This is the upright that carries the torso of a toy robot figure above its hips. A child stands behind and may pull 200 N, backwards or sideways, at handholds 888 mm above the floor.

Heights are from the floor, on the upright's own axis:
- a 20 mm round hip tube crosses from side to side at 532
- a 12 mm arm shaft crosses the same way at 776
- a 25 mm square shoulder tube passes behind at 928, its front face 12.5 mm behind the axis
- a top tube rests on the upper end at 1,045.5

Fixings are 3.9 mm tapping screws. Body shells: front, at 580, 670, 745, 810 and 870. Steering switch: rear, at 834 and 848. Cable clips: left at 700, both sides at 965. At the waist the shells leave an opening 48 mm wide and 34 mm deep, shared with a 6 mm cable. 10,000 a year.

Flat faces on all four sides suit the screws, clips and welded neighbours, so the spine is 25 × 25 × 1.5 mm square tube in S235. It fits the waist opening with room for the cable beside it.

It runs from 516 to 1,045.5 mm. The lower end stands 16 mm below the hip axis, so the hip tube passes through a closed 20.2 mm hole in both side walls and can be welded all round. The arm shaft gets a 12.2 mm hole the same way.

A backward pull makes 200 N × 356 mm = 71 N m at the hip, where the hole leaves about 825 mm³: 86 MPa. Sideways it leaves only some 320 mm³, so the weld must carry the load into the hip tube, which needs a test.

The screws cut their threads in 3.1 mm pilots through one wall only. Sawing and jig drilling are all the work it needs before welding.

The model, in build123d:

```python
"""Spine."""

import math
from build123d import *

RIGHT = (1, 0, 0)
LEFT = (-1, 0, 0)
FRONT = (0, 1, 0)
REAR = (0, -1, 0)
SIDES = (1, -1)
TUBE, TUBE_WALL, TUBE_R = 25, 1.5, 2.5
HALF = TUBE / 2
ROUND_D = 20
PLATE = 4
SHAFT_D, PLAY = 12, 0.2
WHEEL_D = 204
AXLE_Z = WHEEL_D / 2
REAR_TUBE_Y = -97
LEG_Y = 445
RAIL_X, RAIL_ENDS = 178, (REAR_TUBE_Y - HALF, 470)
RAIL_TOP, RAIL_BOTTOM = AXLE_Z + HALF, AXLE_Z - HALF
CASTER_ARM = (400, 520)
LEG_X = 135
HIP_Z = 532
SHOULDER_X, SHOULDER_Z, TOP_TUBE_Z, TOP_TUBE_X = 205, 928, 1058, 195
ARM_Z = 776
OUTRIGGER_X = 148
STICK_PLATE_Y = 370
TRUNNION_D = 10
DASH_RIM = LEG_Y - HALF


def either_side(*points):
    return [(side * x, y, z) for side in SIDES for x, y, z in points]


TUB_JOINTS = [(RAIL_X, y, RAIL_TOP) for y in (-55, 150, 270)]
TOE_JOINT = (RAIL_X, 503, RAIL_BOTTOM)
OUTRIGGER_JOINTS = [(x, REAR_TUBE_Y, RAIL_BOTTOM) for x in (-11, 11)]
SHIN_FIXES, THIGH_FIXES = ([(LEG_X, LEG_Y + HALF, z) for z in heights] for heights in ((250, 370), (505, 558)))
PELVIS_FIXES, CHEST_FIXES = ([(0, LEG_Y + HALF, z) for z in heights] for heights in ((580, 670), (745, 810, 870)))
BACK_FIXES = either_side((78, LEG_Y - HALF - TUBE, SHOULDER_Z))
DASH_FIXES = either_side((164, DASH_RIM, TOP_TUBE_Z))
BONNET_JOINTS = either_side((80, LEG_Y, TOP_TUBE_Z + HALF), (178, LEG_Y, TOP_TUBE_Z + HALF))
STEERING_JOINTS = [(0, LEG_Y - HALF, z) for z in (834, 848)]
BASE_CLIP_X, LEG_CLIP_Z, SPINE_CLIPS = (20, -80), (225, 435), [(700, LEFT), (965, LEFT), (965, RIGHT)]


def step(p, way, length):
    return tuple(a + length * b for a, b in zip(p, way))


def against(way):
    return tuple(-a for a in way)


def cone(start, way, length, d, draft=0.0):
    """A round pin from start along way; it widens from d by draft."""
    if not draft:
        return Solid.make_cylinder(d / 2, length, Plane(start, z_dir=way))
    return Solid.make_cone(d / 2, d / 2 + length * math.tan(math.radians(draft)), length, Plane(start, z_dir=way))


STEEL_PILOT, ROUND_HOLE = 3.1, ROUND_D + PLAY
LEG_ENDS, SPINE_ENDS = (RAIL_TOP, HIP_Z + 38), (HIP_Z - 16, TOP_TUBE_Z - HALF)
CROSS_X = RAIL_X - HALF
SQUARE_TUBES = {
    # Rails and caster arms run along y with their side -y up; cross tubes run along x with their side +y up
    "rail": (RAIL_ENDS, [(0, RIGHT, SHAFT_D + PLAY, 2), *((y, REAR, STEEL_PILOT, 1) for _, y, _ in TUB_JOINTS)]),
    "rear_tube": ((-CROSS_X, CROSS_X), [(side * (OUTRIGGER_X + x), REAR, STEEL_PILOT, 1) for side in SIDES for x, _, _ in OUTRIGGER_JOINTS]),
    "cross_tube": ((-CROSS_X, CROSS_X), [(0, REAR, 10, 1), (0, FRONT, 4.5, 1), *((x, LEFT, STEEL_PILOT, 1) for x in BASE_CLIP_X)]),
    "caster_arm": (CASTER_ARM, [(TOE_JOINT[1], REAR, STEEL_PILOT, 1)]),
    "leg_tube": (LEG_ENDS, [(HIP_Z, RIGHT, ROUND_HOLE, 2), *((z, FRONT, STEEL_PILOT, 1) for _, _, z in SHIN_FIXES + THIGH_FIXES),
                            *((z, REAR, STEEL_PILOT, 1) for z in LEG_CLIP_Z)]),
    "spine": (SPINE_ENDS, [(HIP_Z, RIGHT, ROUND_HOLE, 2), (ARM_Z, RIGHT, SHAFT_D + PLAY, 2), *((z, FRONT, STEEL_PILOT, 1) for _, _, z in PELVIS_FIXES + CHEST_FIXES),
                           *((z, side, STEEL_PILOT, 1) for z, side in SPINE_CLIPS), *((z, REAR, STEEL_PILOT, 1) for _, _, z in STEERING_JOINTS)]),
    "side_post": ((ARM_Z - 14, SHOULDER_Z + HALF), [(ARM_Z, RIGHT, SHAFT_D + PLAY, 2)]),
    "stick_tube": ((STICK_PLATE_Y + PLATE, LEG_Y - HALF), []),
    "shoulder_tube": ((-SHOULDER_X, SHOULDER_X), [(0, REAR, TRUNNION_D, 1), *((x, LEFT, STEEL_PILOT, 1) for x, _, _ in BACK_FIXES)]),
    "top_tube": ((-TOP_TUBE_X, TOP_TUBE_X), [*((x, LEFT, STEEL_PILOT, 1) for x, _, _ in DASH_FIXES), *((x, REAR, 10, 1) for x, _, _ in BONNET_JOINTS), *((x, FRONT, 4.5, 1) for x, _, _ in BONNET_JOINTS)]),
}


def square_tube(ends, holes):
    with BuildPart() as tube:
        with BuildSketch(Plane.XY.offset(ends[0])):
            RectangleRounded(TUBE, TUBE, TUBE_R)
            RectangleRounded(TUBE - 2 * TUBE_WALL, TUBE - 2 * TUBE_WALL, TUBE_R - TUBE_WALL, mode=Mode.SUBTRACT)
        extrude(amount=ends[1] - ends[0])
        for z, side, d, walls in holes:
            add(cone(step((0, 0, z), side, HALF), against(side), walls * HALF, d), mode=Mode.SUBTRACT)
    return tube.part


result = square_tube(*SQUARE_TUBES['spine'])
```
